A sheet-metal cage under a drone holds a 4.5 kg battery; this is its top. Heights count from the cage's foot, other positions from its centre.

- The cage's sides have outer faces at x = ±95 mm and end at height 123 mm. They hold M3 nuts at y = ±80 mm, height 114 mm.
- End walls stand with inner faces at y = ±132 mm and reach 126 mm high. Their flanges wrap round the sides inward to y = ±108 mm, with 5 mm inside bends.
- The battery reaches 116 mm and needs cooling air.
- The drone's body starts at 156 mm.
- Rails hold the battery down, even if the aircraft tips over. The lid ties the cage's sides together and guards the battery's top.

Outdoor use, 50 a year.

With 50 pieces a year, a laser-cut blank and two bends suit this best. 5052-H32 bends well; since the lid doesn't carry the battery, 1 mm sheet is stiff enough once its edges are folded.

The top's outer face lies at 126 mm, level with the end walls, which leaves 9 mm over the battery. The two flanges, 18 mm deep, lap outside the cage's walls and take four M3 screws through 3.4 mm holes.

The flanges stop at y = ±107 mm, 1 mm short of those of the end walls. The flat top runs on as a tongue to ±131.5 mm, so it closes the cage up to the end walls. The tongue is narrowed to ±90 mm, which keeps it out of the end walls' bends.

Eighteen slots of 78 x 21 mm let heat out and save mass. The strips between them are 6 and 8 mm wide.

The model, in CadQuery:

```python
"""Cage lid."""

import cadquery as cq

CLEAR = {2: 2.4, 3: 3.4, 4: 4.5, 5: 5.5, 6: 6.6}
CAGE_X, CAGE_Y, CAGE_Z, SHEET = 96, 133, (447, 573), 1
BEND_R = 2
CAGE_FLANGE = 25
LID_FLANGE = 18
LID_SCREW_Y = 80
LID_SCREW_Z = 561
BOTH = (1, -1)

CAGE_HEIGHT = CAGE_Z[1] - CAGE_Z[0]
LID_Y, LID_TAB_X, LID_TAB_Y = CAGE_Y - CAGE_FLANGE - 1, CAGE_X - 6, CAGE_Y - 1.5
LID_SCREWS = [(s * LID_SCREW_Y, LID_SCREW_Z - CAGE_Z[0]) for s in BOTH]


def channel(inset):
    """The lid's bent outline as a solid block, inset from its outer faces."""
    return (
        cq.Workplane("XY", origin=(0, 0, CAGE_HEIGHT - LID_FLANGE))
        .box(2 * (CAGE_X - inset), 2 * LID_Y, LID_FLANGE - inset, centered=(True, True, False))
        .edges("|Y and >Z")
        .fillet(BEND_R + SHEET - inset)
    )


tabs = (
    cq.Workplane("XY", origin=(0, 0, CAGE_HEIGHT - SHEET))
    .rect(2 * LID_TAB_X, 2 * LID_TAB_Y)
    .extrude(SHEET)
    .edges("|Z")
    .fillet(2)
)

screw_holes = (
    cq.Workplane("YZ")
    .pushPoints(LID_SCREWS)
    .circle(CLEAR[3] / 2)
    .extrude(CAGE_X, both=True)
)

vents = (
    cq.Workplane("XY", origin=(0, 0, CAGE_HEIGHT))
    .rarray(86, 27, 2, 9)
    .slot2D(78, 21)
    .extrude(-SHEET)
)

result = channel(0).cut(channel(SHEET)).union(tabs).cut(screw_holes).cut(vents)
```
